- Finger-worked latch that stops a heatsink tipping while its first nut is tightened.
- Datum: pivot axis, parallel to the air, 7 mm inboard of a stud; lengths are from the stud.
- Pivot: a 1.7 mm square tunnel in a plastic housing, whose end faces lie 5.25 mm endward and 6.4 mm inward.
- The tunnel widens into a room at each end face: the endward one starts 2.7 mm endward and is open to 4 mm above the pivot, for the wire's tail; the inward one starts 5.2 mm inward and is open to 2.4 mm above the pivot, for a bend. Posts on the housing stop both arms in the locked position.
- Catch: underside 8.65 mm below the pivot, starting 6 mm endward. It pulls with up to 40 N, and is cleared by moving 3.5 mm outboard.
- The leg passes the base from 2.75 mm endward; the swing is 24°.
- Nut: 8.2 mm across, its top up to 18.5 mm above the pivot. Locked, a driver must reach it; unlocked, the driver must be barred.
- A ridge on the housing's endward face holds either position, if something presses on it.
- Headroom when locked: 20 mm above the pivot.
- At most 10 N by finger; 40,000 a year.

A single bent wire can be hook, pivot, handle and spring at once. I use 1.5 mm stainless spring wire, 301, on a CNC bender. All bends are 2.25 mm to the centreline except one of 5.5 mm in the handle.

The hook lies 10.15 mm below the pivot, so 24° moves it 4.1 mm aside. Its tip reaches 8.2 mm endward, 2.2 mm under the catch. At 40 N there, 5.5 mm from the base's edge, the wire sees 220 N mm / 0.33 mm³ = 660 MPa, within reach of hard spring wire.

The handle is 22.6 mm from the pivot. Locked at 53°, its inner side is 5.9 mm from the nut's axis, which leaves the driver free, and its top is 18.8 mm up. Unlocked at 77°, it crosses the nut 1.9 mm from the axis and clears its top. The two arms straddle the housing and locate the wire lengthwise, and the loop's spring presses the front arm on the ridge. In a loop bent only to its fit, the arm barely reaches the ridge, so nothing presses on it at rest and the wire is loose in either position. Only the climb keeps it there: the ridge is 1 mm high and the fitted arm's inner side 0.4 mm from the housing's face, so the arm need spring out just 0.6 mm to pass. So the 5.5 mm bend is closed 5° further, which sets the free arm about 1.4 mm inward at the ridge, 16 mm from the bend. The program gives this free shape.

I reckon the loop's stiffness at the ridge as about 8 N/mm. The arm then presses with 1.4 x 8 = 11 N at rest, and with 2 x 8 = 16 N as it passes the crest, where the wire sees 16 N x 16 mm / 0.33 mm³ = 780 MPa. Up the ridge's 35° flank, with friction of 0.2, 16 N takes 17 N sideways. The ridge is 6.8 mm from the pivot, so that is 17 x 6.8 / 22.6 = 5 N at the handle, half of what a finger may give.

The part in FreeCAD (millimetres):

```python
"""Right wire, locked and in its free shape; the housing's ridge springs the front arm out."""

import FreeCAD as App
import Part
from FreeCAD import Vector
from math import cos, radians, sin, tan

WIRE_D, BEND_R, HANDLE_R = 1.5, 2.25, 5.5
HANDLE, LEAN = 22.6, 53
FRONT_ARM, FRONT_TOP, REAR_ARM, TAIL_TIP, TAIL_Z = -6, -7.8, 7.15, -3.1, 2.3
HOOK_Z, HOOK_TIP, HEEL, KNEE, ELBOW = -10.15, -8.2, -2.2, (-7.5, -2.8), -3.45  # goes under the LGA4189 bolster plate's catch
PINCH = 5  # degrees that the loop is bent past its fit, so that its front arm presses on the ridge
HANDLE_X, HANDLE_Z = HANDLE * cos(radians(LEAN)), HANDLE * sin(radians(LEAN))


def pinched(hand, y):
    """A corner at the front arm's tail end, turned inward about the handle's front corner."""
    drop, turn = HANDLE_Z - TAIL_Z, radians(PINCH)
    arm, inward = (HANDLE_X**2 + drop**2) ** 0.5, y - FRONT_TOP
    down = cos(turn) - inward / arm * sin(turn)  # as a share of the arm
    return hand * HANDLE_X * (1 - down), FRONT_TOP + inward * cos(turn) + arm * sin(turn), HANDLE_Z - drop * down


def wire_corners(hand):
    """Corners of the wire's middle line from hook to tail, and the radius of each bend."""
    x, z = hand * HANDLE_X, HANDLE_Z
    leg = [(0, HOOK_TIP, HOOK_Z), (0, HEEL, HOOK_Z), (0, *KNEE), (0, ELBOW, 0)]
    loop = [(0, REAR_ARM, 0), (x, REAR_ARM, z), (x, FRONT_TOP, z), pinched(hand, FRONT_ARM), pinched(hand, TAIL_TIP)]
    return leg + loop, [BEND_R] * 5 + [HANDLE_R, BEND_R]


def rounded_path(corners, radii):
    """Line through the corners, with an arc of the given radius at each bend."""
    points = [Vector(*c) for c in corners]
    edges, start = [], points[0]
    for before, corner, after, r in zip(points, points[1:], points[2:], radii):
        u, v = (before - corner).normalize(), (after - corner).normalize()
        half = u.getAngle(v) / 2
        setback = r / tan(half)
        arc_start, arc_end = corner + u * setback, corner + v * setback
        arc_mid = corner + (u + v).normalize() * (r / sin(half) - r)
        edges.append(Part.LineSegment(start, arc_start).toShape())
        edges.append(Part.Arc(arc_start, arc_mid, arc_end).toShape())
        start = arc_end
    edges.append(Part.LineSegment(start, points[-1]).toShape())
    return Part.Wire(edges)


hand = 1

corners, radii = wire_corners(hand)
path = rounded_path(corners, radii)
profile = Part.Wire(Part.makeCircle(WIRE_D / 2, Vector(*corners[0]), Vector(0, 1, 0)))
wire = path.makePipeShell([profile], True, False)

result = wire
Part.show(result)
```
